Design the piece at the end of a stand's arm that lets a temperature probe hang upright over heated vials or in a 150 mm tall beaker. The probe has a Ø3 mm sheath, 217 mm of which lies below a hexagonal grip 12 mm across flats; it is dropped in from above, rests by its 0.2 N weight on the underside of the grip, and its tip should wander no more than about 2 mm so that it finds a narrow hole. The arm is horizontal, Ø10 mm stainless with an M6 end 10 mm long, its shoulder 35 mm from the probe's axis and its own axis crossing it; users pull on this piece to slide the arm, in steam and solvent vapour, and 5,000 are made a year.

What keeps the tip steady is the length of the guide. The probe runs in a Ø3.2 mm hole that guides it over 26 mm, so it can lean by 0.2 / 26, and 190 mm further down the tip strays 0.1 + 190 × 0.2 / 26 = 1.6 mm. A guide only 10 mm long would let it stray about 4 mm. The 190 mm that hang free still reach the bottom of a 150 mm beaker.

The body is 23 mm high, and a Ø17 mm collar on top adds 4 mm and gives the grip a flat seat wider than its corners. A 1 mm countersink leads the tip in.

It is milled from 6061 aluminium bar and anodised black. The end round the probe is a half circle of 22 mm width, comfortable to pull on. In the opposite face an M6 thread 12 mm deep takes the arm's 10 mm end with room to spare, so the arm's shoulder pulls up tight against the face.

CAD program (FreeCAD, mm):

```python
"""Probe holder."""

import math

import FreeCAD as App
import Part
from FreeCAD import Vector

TAP_DRILL = {3: 2.5, 4: 3.3, 5: 4.2, 6: 5, 10: 8.5}
PROBE_HOLE = 3.2
ARM_THREAD = 10
HOLDER_W, HOLDER_H, HOLDER_L, COLLAR = 22, 23, 35, (17, 4)


def tap(shape, holes):
    for mouth, way, thread, length, depth in holes:
        shape = shape.cut(Part.makeCylinder(thread / 2, length, mouth, way))
        shape = shape.cut(Part.makeCylinder(TAP_DRILL[thread] / 2, depth, mouth, way))
    return shape


BREAK = 0.5
HOLDER_TAPS = [(Vector(HOLDER_L, 0, 0), Vector(-1, 0, 0), 6, ARM_THREAD + 2, ARM_THREAD + 5)]


def holder_outline(z):
    r = HOLDER_W / 2
    corner = 1
    x, y = HOLDER_L - corner, r - corner  # centre of the corner rounding
    d = corner * math.sqrt(0.5)
    edges = [
        Part.LineSegment(Vector(0, -r, z), Vector(x, -r, z)),
        Part.Arc(Vector(x, -r, z), Vector(x + d, -y - d, z), Vector(HOLDER_L, -y, z)),
        Part.LineSegment(Vector(HOLDER_L, -y, z), Vector(HOLDER_L, y, z)),
        Part.Arc(Vector(HOLDER_L, y, z), Vector(x + d, y + d, z), Vector(x, r, z)),
        Part.LineSegment(Vector(x, r, z), Vector(0, r, z)),
        Part.Arc(Vector(0, r, z), Vector(-r, 0, z), Vector(0, -r, z)),
    ]
    return Part.Face(Part.Wire([e.toShape() for e in edges]))


holder = holder_outline(-HOLDER_H / 2).extrude(Vector(0, 0, HOLDER_H))
rims = [e for e in holder.Edges if abs(abs(e.CenterOfMass.z) - HOLDER_H / 2) < 1e-4]
holder = holder.makeChamfer(BREAK, rims)

collar = Part.makeCylinder(COLLAR[0] / 2, COLLAR[1], Vector(0, 0, HOLDER_H / 2))
holder = holder.fuse(collar).removeSplitter()

# probe hole with a 90 degree countersink
top = Vector(0, 0, HOLDER_H / 2 + COLLAR[1])
down = Vector(0, 0, -1)
sink = PROBE_HOLE / 2 + 1
holder = holder.cut(Part.makeCylinder(PROBE_HOLE / 2, HOLDER_H + COLLAR[1] + 1, top, down))
holder = holder.cut(Part.makeCone(sink, 0, sink, top, down))

holder = tap(holder, HOLDER_TAPS)

result = holder
Part.show(result)
```
